- Floor of a low three-drawer case that stands on a dresser. The drawers slide directly on it.
- Datum: mid-width, front edge, underside. x across, y to the rear, z up.
- Case ends: inner faces at x = ±587.5. At z = 9 each has 6 mm holes at y = 25 and 85, and slots with 4 mm of travel each way at y = 200 and 320, all 13 deep.
- Two dividers, 19 thick, stand on z = 18 at x = ±199. Each has round 6 mm holes, 19 deep, at y = 25, 85, 200 and 320.
- Ends and dividers keep their length from front to rear all year. Solid wood moves 1.4% across its grain.
- The case's rear panel starts at y = 364.
- Front edge: seen, and flush with the uprights all year.
- Load: about 80 N on the front edge of a bay when its drawer is open. The case rests on pads under ends and dividers only.
- 300 a year.

The uprights don't change in depth but a solid floor does, so the floor must be fast at the front and free behind. It is a glued-up maple panel, 1175 x 359 x 18, with the grain across the case so that it spans the bays along its fibres.

The front two dowels at each upright sit in round holes and hold the front edge flush within about 0.8. The rear ones run in slots: in the ends they are already there, and for the dividers I rout them in the top face, 6.2 wide with 4 of travel each way. At y = 320 the panel moves (320 - 55) x 1.4% = 3.7, so they suffice. The rear edge grows 4.3, into a gap of 5 before the rear panel.

Holes and slots in the face are 13 deep and leave 5 below. The ends of the panel are bored 19 deep at mid-thickness, where there is more wood to hold the dowels.

The part in CadQuery (millimetres):

```python
"""Gallery bottom. Its rear edge stands clear of the back."""

import cadquery as cq

BOARD = 19  # solid pieces over 200 wide are edge-glued panels, drawn as one board
PLY = 6
FIT = 0.2
SMALL_DOWEL_D, SMALL_DOWEL_LENGTH, SMALL_DOWEL_SHORT = 6, 30, 12  # short: its length in the shallower hole
OVERHANG = 36
BAY_W = 379
GALLERY_BOTTOM_T = 18
GALLERY_TOP_D = 406
FAST_DOWELS, FREE_DOWELS, DOWEL_SLOT, BOTTOM_ROOM = (25, 85), (200, 320), 8, 5
GALLERY_DOWELS = FAST_DOWELS + FREE_DOWELS
GALLERY_D = GALLERY_TOP_D - OVERHANG
BAY_PITCH = BAY_W + BOARD
UPRIGHT_X = [i * BAY_PITCH / 2 for i in (-3, -1, 1, 3)]
GALLERY_INNER = UPRIGHT_X[-1] - BOARD / 2


def dowel_seats(fronts):
    """The shallow half of a gallery joint, from its front end: holes at the front, slots further back."""
    top = cq.Workplane("XY", origin=(0, 0, GALLERY_BOTTOM_T))
    depth = SMALL_DOWEL_SHORT + 1
    holes = (
        top.pushPoints([(x, y) for x in fronts for y in FAST_DOWELS])
        .circle(SMALL_DOWEL_D / 2)
        .extrude(-depth)
    )
    slots = (
        top.pushPoints([(x, y) for x in fronts for y in FREE_DOWELS])
        .slot2D(DOWEL_SLOT + SMALL_DOWEL_D + FIT, SMALL_DOWEL_D + FIT, 90)
        .extrude(-depth)
    )
    return holes.union(slots)


bottom = (
    cq.Workplane("XY")
    .box(2 * GALLERY_INNER, GALLERY_D - PLY - BOTTOM_ROOM, GALLERY_BOTTOM_T, centered=(True, False, False))
    .cut(dowel_seats(UPRIGHT_X[1:3]))
)
for s in (-1, 1):
    end_holes = (
        cq.Workplane("YZ", origin=(s * GALLERY_INNER, 0, GALLERY_BOTTOM_T / 2))
        .pushPoints([(y, 0) for y in GALLERY_DOWELS])
        .circle(SMALL_DOWEL_D / 2)
        .extrude(-s * (SMALL_DOWEL_LENGTH - SMALL_DOWEL_SHORT + 1))
    )
    bottom = bottom.cut(end_holes)

result = bottom
```
